- Joins the motor housing of a robot joint to its rear cover, and carries the rotor's rear bearing and the circuit boards.
- Datum: the motor housing's rear face, z = 0, rear positive. That housing is 55 mm outside, with a 47 mm bore free for 1.3 mm, four M1.6 threads on a 50 mm circle from 15°, and a 2 mm dowel at 270° on a 51 mm circle, which stands out 2.5 mm. Grease lies beyond it.
- Bearing, 26 mm outside: z = -0.7 to 4.3. Behind it a wave washer, 1.4 mm high, pushes with 30 N.
- Windings end at z = 0.7, between radii 17 and 21.2 mm.
- Three 1.3 mm leads, 1.4 mm apart, pass rearward between 35° and 85°.
- An encoder wheel turns at 3,030 rpm: 19.5 mm sleeve, 30.6 mm rim from z = 7.
- Three M2 board posts on a 36 mm circle at 15°, 135° and 255°, feet at z = 5.5.
- Cover at z = 15.5: 46.6 mm bore, four M1.6 screws on a 50 mm circle from 60°, 2 mm dowel at 270° on a 50.6 mm circle.
- 1,500 a year.

The bearing must line up with the motor, so a 46.97 mm spigot enters the motor housing's own bore. The piece is turned from 6061 bar, milled, tapped and anodised.

A 5 mm web crosses the body from z = 1.5, which leaves 0.8 mm to the windings. The bearing's hub stands forward from it, 30 mm outside with a 2 mm wall. A 0.8 mm lip at its rear backs the washer, and its 21.5 mm bore lets the encoder sleeve through with 1 mm to spare.

The leads pass a curved slot 5.5 mm wide at 19 mm radius. Its inner wall starts at 16.25 mm, which keeps them 0.95 mm off the turning rim. Sharp edges could cut the leads' insulation, so the slot has a 0.3 mm chamfer on both faces of the web. It opens the slot to 15.95 mm there, still 0.65 mm outside the rim. Each post stands in a 5 mm spot face, 1 mm deep.

The housing screws enter from the rear, so none of their holes opens into the grease. Their heads are sunk 2.5 mm, and the cover closes over them. Its bore is centred by a 46.57 mm lip, 1.2 mm high.

The model, in CadQuery:

```python
"""Middle housing."""

import math
import cadquery as cq

BODY_D = 55
FRONT_L, MIDDLE_L, COVER_L = 8.5, 15.5, 8
EDGE, LEAD = 0.2, 0.3  # broken edges, lead-in chamfers
SLIP = 0.03  # play of spigots and bonded seats, taken off the shaft unless that is a bought part
PITCH = {1.6: 0.35, 2: 0.4, 2.5: 0.45, 3: 0.5, 4: 0.7}
CLEARANCE = {1.6: 1.8, 2: 2.2, 2.5: 2.9, 3: 3.4}
MOUTH, MOUTH_ANGLE = 0.2, 60  # chamfer on a tapped or reamed hole
MOUTH_DEPTH = MOUTH / math.tan(math.radians(MOUTH_ANGLE / 2))
DRILL_POINT = 140
DOWEL_D = 2
DOWEL_L = 6
DOWEL_IN = 3.5
DOWEL_TIGHT, DOWEL_FREE = DOWEL_D, DOWEL_D + SLIP  # an m6 pin is tapped into the hole reamed to size
DOWEL_TIGHT_DEPTH, DOWEL_FREE_DEPTH = DOWEL_IN + 0.3, DOWEL_L - DOWEL_IN + 0.5
REAM_STOCK, REAM_RUNOUT = 0.2, 0.6
HOUSING_PCD = 50
HOUSING_M = 1.6
HOUSING_ANGLES = range(15, 360, 90)
HOUSING_SINK_D, HOUSING_SINK, HOUSING_DOWEL_PCD, HOUSING_DOWEL_ANGLE = 3.2, 2.5, 51, 270
COVER_PCD, COVER_M, COVER_SCREW_L, COVER_ANGLES = 50, 1.6, 10, range(60, 360, 90)
COVER_SINK = 1.8
COVER_DOWEL_PCD, COVER_DOWEL_ANGLE = 50.6, 270
REAR_BEARING = (17, 26, 5)
WASHER_H = 1.4
STATOR_SEAT = 47
SHEET = 0.5
SHEETS = 20
STACK = SHEET * SHEETS
STACK_GROWTH = 0.7  # room behind both stacks for varnish and thick sheet; a stack over 10.5 loses a sheet
COIL_END = 2
MOTOR_ANGLE = 75
PHASE_R = 19
PHASE_START = MOTOR_ANGLE - 40
PHASE_SLOT_W, PHASE_SLOT_ARC = 5.5, 50  # the slot's inner wall keeps the leads off the encoder hub's rim
PHASE_SLOT_ANGLE = PHASE_START + PHASE_SLOT_ARC / 2
CAVITY_D = 45
WALL_Z = -6.3
SPIGOT_L, HUB_D, SHIELD_T, SHIELD_BORE, COIL_ROOM = 1.3, 30, 5, 21.5, 0.8
LIP_D, LIP_L = 46.6, 1.2
POST_PCD = 36
POST_M = 2
POST_SINK_D, POST_SINK = 5, 1  # each standoff stands in a spot face
POST_ANGLES = [MOTOR_ANGLE + 60 + 120 * k for k in range(3)]
Z_STACK = WALL_Z + COIL_ROOM + COIL_END
Z_MIDDLE = FRONT_L
Z_SHIELD = Z_STACK + STACK + STACK_GROWTH + COIL_END + COIL_ROOM
Z_POSTS = Z_SHIELD + SHIELD_T
Z_REAR_BEARING = Z_STACK + STACK + STACK_GROWTH + 0.6
Z_WASHER = Z_REAR_BEARING + REAR_BEARING[2]
COVER_GRIP = COVER_SCREW_L - (COVER_L - COVER_SINK)
MIDDLE_HOUSING = [
    (STATOR_SEAT - SLIP, -SPIGOT_L, LEAD), (STATOR_SEAT - SLIP, 0), (BODY_D, 0, EDGE), (BODY_D, MIDDLE_L, EDGE),
    (LIP_D - SLIP, MIDDLE_L), (LIP_D - SLIP, MIDDLE_L + LIP_L, EDGE), (CAVITY_D, MIDDLE_L + LIP_L, EDGE), (CAVITY_D, Z_POSTS - Z_MIDDLE),
    (SHIELD_BORE, Z_POSTS - Z_MIDDLE), (SHIELD_BORE, Z_WASHER + WASHER_H - Z_MIDDLE), (REAR_BEARING[1], Z_WASHER + WASHER_H - Z_MIDDLE),
    (REAR_BEARING[1], Z_REAR_BEARING - Z_MIDDLE, LEAD), (CAVITY_D, Z_REAR_BEARING - Z_MIDDLE), (CAVITY_D, -SPIGOT_L)]


def spots(pcd, angles):
    """Places on a bolt circle."""
    return [(pcd / 2 * math.cos(math.radians(a)), pcd / 2 * math.sin(math.radians(a))) for a in angles]


def corners(outline):
    """An outline's corners as (radius, z), with the chamfers cut."""
    plain, points = [cq.Vector(row[0] / 2, row[1], 0) for row in outline], []
    for k, (row, p) in enumerate(zip(outline, plain)):
        beside = (plain[k - 1], plain[(k + 1) % len(plain)])
        points += [p + (q - p).normalized() * row[2] for q in beside] if len(row) > 2 else [p]
    return [(p.x, p.y) for p in points]


def turned(outline):
    return cq.Workplane("XZ").polyline(corners(outline)).close().revolve(360, (0, 0, 0), (0, 1, 0))


def point_length(d):
    return d / 2 / math.tan(math.radians(DRILL_POINT / 2))


def tap_sizes(m, grip):
    """Tap drill, depth of the thread and depth of the drill, for a screw that reaches in by grip."""
    return m - PITCH[m], grip + 2 * PITCH[m], grip + 4 * PITCH[m]


def blind_hole(d, drill, depth, drill_depth):
    """A tapped or reamed hole under z = 0, with its chamfer and the drill's point."""
    return turned([(0, 0), (d + 2 * MOUTH, 0), (d, -MOUTH_DEPTH), (d, -depth), (drill, -depth), (drill, -drill_depth), (0, -drill_depth - point_length(drill))])


def tapped_hole(m, grip):
    return blind_hole(m, *tap_sizes(m, grip))


def dowel_hole(d, depth):
    return blind_hole(d, DOWEL_D - REAM_STOCK, depth, depth + REAM_RUNOUT)


def kidney(radius, angle, arc, width):
    def at(r, a, along=0):
        a = math.radians(a)
        return r * math.cos(a) - along * math.sin(a), r * math.sin(a) + along * math.cos(a)

    start, end = angle - arc / 2, angle + arc / 2
    inner, outer = radius - width / 2, radius + width / 2
    return (
        cq.Workplane("XY")
        .moveTo(*at(outer, start))
        .threePointArc(at(outer, angle), at(outer, end))
        .threePointArc(at(radius, end, width / 2), at(inner, end))
        .threePointArc(at(inner, angle), at(inner, start))
        .threePointArc(at(radius, start, -width / 2), at(outer, start))
        .close()
    )


def on_slot(edge):
    middle = edge.positionAt(0.5)
    return abs(math.hypot(middle.x, middle.y) - PHASE_R) < PHASE_SLOT_W / 2 + 0.1


# room for the end windings
winding_room = (
    cq.Workplane("XY", origin=(0, 0, -SPIGOT_L))
    .circle(CAVITY_D / 2)
    .circle(HUB_D / 2)
    .extrude(SPIGOT_L + Z_SHIELD - Z_MIDDLE)
)

housing = (
    turned(MIDDLE_HOUSING)
    .cut(winding_room)
    .cut(kidney(PHASE_R, PHASE_SLOT_ANGLE, PHASE_SLOT_ARC, PHASE_SLOT_W).extrude(MIDDLE_L))
)
housing = housing.edges("%CIRCLE").filter(on_slot).chamfer(LEAD)  # on both faces of the web, to spare the leads' insulation

housing = (
    housing.copyWorkplane(cq.Workplane("XY", origin=(0, 0, Z_POSTS - POST_SINK - Z_MIDDLE)))
    .pushPoints(spots(POST_PCD, POST_ANGLES))
    .circle(POST_SINK_D / 2)
    .cutBlind(POST_SINK)
    .pushPoints(spots(POST_PCD, POST_ANGLES))
    .cskHole(POST_M, POST_M + 2 * MOUTH, MOUTH_ANGLE)
)
housing = (
    housing.copyWorkplane(cq.Workplane("XY", origin=(0, 0, MIDDLE_L)))
    .pushPoints(spots(HOUSING_PCD, HOUSING_ANGLES))
    .cboreHole(CLEARANCE[HOUSING_M], HOUSING_SINK_D, HOUSING_SINK)
)

for x, y in spots(COVER_PCD, COVER_ANGLES):
    housing = housing.cut(tapped_hole(COVER_M, COVER_GRIP).translate((x, y, MIDDLE_L)))
for x, y in spots(HOUSING_DOWEL_PCD, [HOUSING_DOWEL_ANGLE]):
    front_dowel = dowel_hole(DOWEL_FREE, DOWEL_FREE_DEPTH).rotate((0, 0, 0), (1, 0, 0), 180)
    housing = housing.cut(front_dowel.translate((x, y, 0)))
for x, y in spots(COVER_DOWEL_PCD, [COVER_DOWEL_ANGLE]):
    housing = housing.cut(dowel_hole(DOWEL_TIGHT, DOWEL_TIGHT_DEPTH).translate((x, y, MIDDLE_L)))

result = housing
```
